One of a cargo drone's two lift rotors, turning anticlockwise seen from above: 40 a year, at a price that rules out dear moulds. It must turn 78 kW at 2,020 rpm into about 3.5 kN of lift, within 1.3 m of its axis. It sits on a flat flange 140 mm across, round a 49.8 mm pilot with a 4 mm fillet at its foot. A 100 mm plate on top clamps it with six M8 screws on a 72 mm circle, the first at 0°. Disc springs under the flange keep 5 to 8 kN on each screw over 0.8 mm of swelling. Four 10 mm pins stand 24 mm out of the flange: two on a 78 mm circle at ±90°, two on 70 mm at 30° and 210°. Beyond 1,030 mm from the axis the blades pass over a roof that reaches to 33 mm below the flange's face. Expect rain, grit and sun.

Laminated beech needs no mould: a glued-up plank is routed on both sides, drilled and painted. Its grain runs from tip to tip and carries the blades' pull through the middle. I estimate that at 46 kN, over some 5,200 mm² beside the bore: 9 MPa, before bending.

The root is a flat slab, 176 mm wide and 48 mm thick, and wider than the flange that supports it. The bore has a 4 mm chamfer to clear the fillet. The pin holes are blind, so the wood shuts the pins in.

The radius is 1,200 mm, which puts the tips at 254 m/s, three quarters of the speed of sound. At such speeds rain and grit soon cut through paint alone into the beech. So each leading edge has polyurethane erosion tape, 0.3 mm thick and 50 mm wide, folded round its outer 600 mm over the hardened paint; the rotor is balanced after that. The tape wears too, and is checked before each flight. A strip weighs about 11 g, and its loss would leave some 430 N out of balance: if one is torn or lifting, both are renewed and the rotor is balanced again before it flies. The chord falls from 208 mm near the root to 112 near the tip. The pitch is 14° from 195 to 650 mm and about 6° near the tip, set to take the whole 78 kW; the lift is still to be measured. Near the tips the trailing edge lies some 20 mm above the flange's face, and so about 50 mm over the roof.

The model, in build123d:

```python
"""Far lift rotor."""

import functools
import math
from typing import NamedTuple
from build123d import *

HUB_BOSS_D = 50
HUB_PCD = 72
DRIVE_PIN = 10
DRIVE_PIN_OUT = 24
DRIVE_PCDS = (78, 70)
HUB_FILLET = 4
ROTOR_T = 48
ROTOR_ROWS = [(80, 88, -88, 24, 24, 24, 24, 0), (135, 84, -108, 29, -2, 17, 9, 4), (195, 80, -128, 34, -19, 11, 2, 12), (650, 66, -94, 36, -5, 4.5, 1.2, 16), (1135, 52, -60, 31, 19, 2.2, 1, 8),
              (1170, 46, -55, 30, 21, 2, 1, 6), (1191, 32, -41, 29, 23, 2, 1, 4), (1200, 12, -21, 27, 26, 1.5, 1, 1)]
PITCH = {3: 0.5, 4: 0.7, 5: 0.8, 6: 1, 8: 1.25, 10: 1.5, 12: 1.75, 16: 2}
CLEAR = {3: 3.4, 4: 4.5, 5: 5.5, 6: 6.6, 8: 9, 10: 11, 12: 13.5}
UP, DOWN = (0, 0, 1), (0, 0, -1)
SIDES = (-1, 1)


def sin(degrees):
    return math.sin(math.radians(degrees))


def cos(degrees):
    return math.cos(math.radians(degrees))


def at(point, way=UP, x=None):
    """A place whose z points along way."""
    return Location(Plane(origin=point, z_dir=way, x_dir=x))


def ring_of(count, pcd, first=0):
    return [(pcd / 2 * cos(first + 360 * k / count), pcd / 2 * sin(first + 360 * k / count)) for k in range(count)]


class Bore(NamedTuple):
    """A drilled hole: mouth, direction, size and depth; if tapped, d and depth are the thread's."""

    mouth: tuple
    way: tuple
    d: float
    depth: float
    tap: bool = False
    sink: float = 0
    ream: bool = False
    fine: float = 0

    @property
    def pitch(self):
        return self.fine or PITCH[self.d]


def hole_of(bore):
    """The material that a hole takes away. Under a thread the core hole runs three pitches on."""
    place = Plane(origin=bore.mouth, z_dir=bore.way)
    tool = Solid.make_cylinder(bore.d / 2, bore.depth + 1, place.offset(-1))
    if bore.tap:
        tool += Solid.make_cylinder((bore.d - bore.pitch) / 2, bore.depth + 3 * bore.pitch, place)
    if bore.sink:
        tool += Solid.make_cone(bore.sink / 2, bore.d / 2, (bore.sink - bore.d) / 2, place)
    return tool


def drilled(bores):
    return [hole_of(bore) for bore in bores]


DRIVE_PINS = {hand: [*ring_of(2, DRIVE_PCDS[0], 90), *ring_of(2, DRIVE_PCDS[1], 30 * hand)] for hand in SIDES}
HUB_SCREWS = ring_of(6, HUB_PCD)


def airfoil_edges(x, lead, trail, z_lead, z_trail, nose, tail, crown):
    """A blade's section: round nose and tail, a crowned back and a flat face."""
    front, back = lead - min(0.8 * nose, 10), trail + min(0.8 * tail, 10)
    a, b, c, d = Vector(x, front, z_lead + nose), Vector(x, back, z_trail + tail), Vector(x, back, z_trail - tail), Vector(x, front, z_lead - nose)
    crest = [a + (b - a) * share + Vector(0, 0, crown * lift) for share, lift in ((0.15, 1.7), (0.55, 0.9))]
    return [Edge.make_bezier(a, *crest, b), Edge.make_three_point_arc(b, (x, trail, z_trail), c), Edge.make_line(c, d), Edge.make_three_point_arc(d, (x, lead, z_lead), a)]


def blade(rows):
    return Solid.make_loft([Wire(airfoil_edges(*row)) for row in rows], ruled=True)


def pin_holes(hand):
    return [Bore((x, y, 0), UP, DRIVE_PIN + 0.1, DRIVE_PIN_OUT + 1) for x, y in DRIVE_PINS[hand]]


@functools.cache
def make_far_lift_rotor():
    """Turns anticlockwise seen from above. The erosion tape on its leading edges is left off."""
    with BuildPart() as rotor:
        half = blade([(0, *ROTOR_ROWS[0][1:]), *ROTOR_ROWS])
        add([half, half.rotate(Axis.Z, 180)])
        with Locations(at((0, 0, 0), DOWN)):
            CounterSinkHole(HUB_BOSS_D / 2, HUB_BOSS_D / 2 + HUB_FILLET, ROTOR_T, 90)  # clears the hub's fillet
        with Locations(*HUB_SCREWS):
            Hole(CLEAR[8] / 2)
        add(drilled(pin_holes(1)), mode=Mode.SUBTRACT)
    return rotor.part


result = make_far_lift_rotor()
```
